A tracked robot's steel hull is closed at both ends by 2 mm sheet panels that come off for service. We need the piece that takes a row of panel screws across the opening.

1. It spans two steel side plates whose inner faces are 346 mm apart, and helps to hold them at that distance.
2. It lies against the panel's back. The panel has 5 mm holes on one straight line, 52 and 165 mm to each side of the middle, for M4 x 10 button screws; some rows have only the outer two.
3. There is 15 mm of room above and below that line. At the tail, a battery slides in just above it.
4. The panel is removed often, and nobody can reach a nut behind it.
5. Outdoor use in dry weather.
6. 40 a year.

The piece needs threads that stay in place and enough section to tie two plates together. Flat bar does both. I take 25 x 8 mm S235, saw it to 346 mm and weld its ends to the side plates; mild steel welds to them without special care.

Half the width is 12.5 mm, so 2.5 mm stays free on each side within the 15 mm allowed, and the battery clears it.

A 10 mm screw through a 2 mm panel reaches 8 mm in. With 8 mm of bar, the M4 thread is used over its whole length, two diameters, and the screw's end doesn't stand out where a battery passes. The four holes are drilled and tapped right through, so that chips and paint can be cleared from them.

Nothing else is cut. The bar's rolled faces are flat enough for a sheet panel.

The model, in CadQuery:

```python
"""Panel bar, drawn lying flat: the panel bears on its top face, at Z = 0. Y runs from side plate to side plate; the brief's above and below lie along X."""

import cadquery as cq

HULL_X = 178
SIDE_T = 5
BAY_X = HULL_X - SIDE_T
PANEL_BAR = (25, 8)
PANEL_SCREWS = (-165, -52, 52, 165)
SCREW_M = 4

# threads at their major diameter
result = (
    cq.Workplane("XY", origin=(0, 0, -PANEL_BAR[1]))
    .box(PANEL_BAR[0], 2 * BAY_X, PANEL_BAR[1], centered=(True, True, False))
    .faces(">Z")
    .workplane(origin=(0, 0, 0))
    .pushPoints([(0, y) for y in PANEL_SCREWS])
    .hole(SCREW_M)
)
```
